Side-scan sonar bars hang along the flanks of a survey vehicle, each on four brackets; eight brackets a year. Datum: the flank's surface (x outward) and the bar's mid height (y up), in mm.

- Bar: 112 high, 60 thick, 15 kg, with its flat back at x = 18 and its long edges rounded to a radius of 6.
- It hangs from one M8 thread per bracket, in its top face at x = 51.
- Frame: two M8 threads per bracket at y = ±35, behind a 12 mm skin.
- The bar's back must lie flat on the bracket.
- The end brackets finish flush with the bar's ends; their middles are 15 from them.
- The bar must come off without disturbing the brackets.
- Lifting shocks of 3 g; sea water.

The bar needs a back to lie on and a lug to hang from, which makes an upside-down L. I mill it from 6061-T6 as one profile, 30 wide, so the end brackets finish flush with the bar.

The back is 18 thick and fills the space between flank and bar. Its two M8 screws are countersunk, and the bar lies flat over them. The lug passes over the bar's top at y = 56, 10 thick, and reaches x = 62, with a 9 mm hole at 51. One screw in each bracket, from above, frees the bar, and the brackets stay.

At 3 g each bracket carries 15 × 3 × 9.81 / 4 = 110 N. At 33 mm from the back that makes 7 MPa in the bare lug. Knocks on deck will be harder, so a sloping gusset runs from the lug up to y = 88 on the flank. The inner corner has a 5.5 radius, which clears the bar's 6 mm edge.

CAD program (CadQuery, mm):

```python
"""Scan bracket."""

import cadquery as cq

CLEAR = {4: 4.5, 5: 5.5, 6: 6.6, 8: 9, 10: 11, 12: 13.5, 16: 17.5, 20: 22}
SINK = 2.24  # ISO 10642 head
SCAN_SIZE = (1260, 112, 60)
SCAN_BRACKET_WIDTH = 30
SCAN_STAND = 18
SCAN_BOLTS = 35
SCAN_LUG, SCAN_GUSSET, SCAN_HANGER = (62, 10), (40, 88), 51  # the lug over the bar, reach and thickness; its gusset's reach and top; its screw, out from the flank

SCAN_TOP = SCAN_SIZE[1] / 2

(reach, thick), (gusset, top) = SCAN_LUG, SCAN_GUSSET
bracket = (
    cq.Workplane("XY")
    .workplane(offset=-SCAN_BRACKET_WIDTH / 2)
    .polyline([(0, -SCAN_TOP), (SCAN_STAND, -SCAN_TOP), (SCAN_STAND, SCAN_TOP), (reach, SCAN_TOP), (reach, SCAN_TOP + thick), (gusset, SCAN_TOP + thick), (SCAN_STAND / 2, top), (0, top)])
    .close()
    .extrude(SCAN_BRACKET_WIDTH)
    .edges(
        cq.selectors.NearestToPointSelector((SCAN_STAND, SCAN_TOP, 0))
        + cq.selectors.NearestToPointSelector((gusset, SCAN_TOP + thick, 0))
    )
    .fillet(5.5)
)
bracket = (
    bracket.copyWorkplane(cq.Workplane("YZ", origin=(SCAN_STAND, 0, 0)))
    .pushPoints([(way * SCAN_BOLTS, 0) for way in (-1, 1)])
    .cskHole(CLEAR[8], SINK * 8, 90)
)
bracket = bracket.copyWorkplane(cq.Workplane("XZ", origin=(SCAN_HANGER, SCAN_TOP, 0))).hole(CLEAR[8], thick)

result = bracket
```
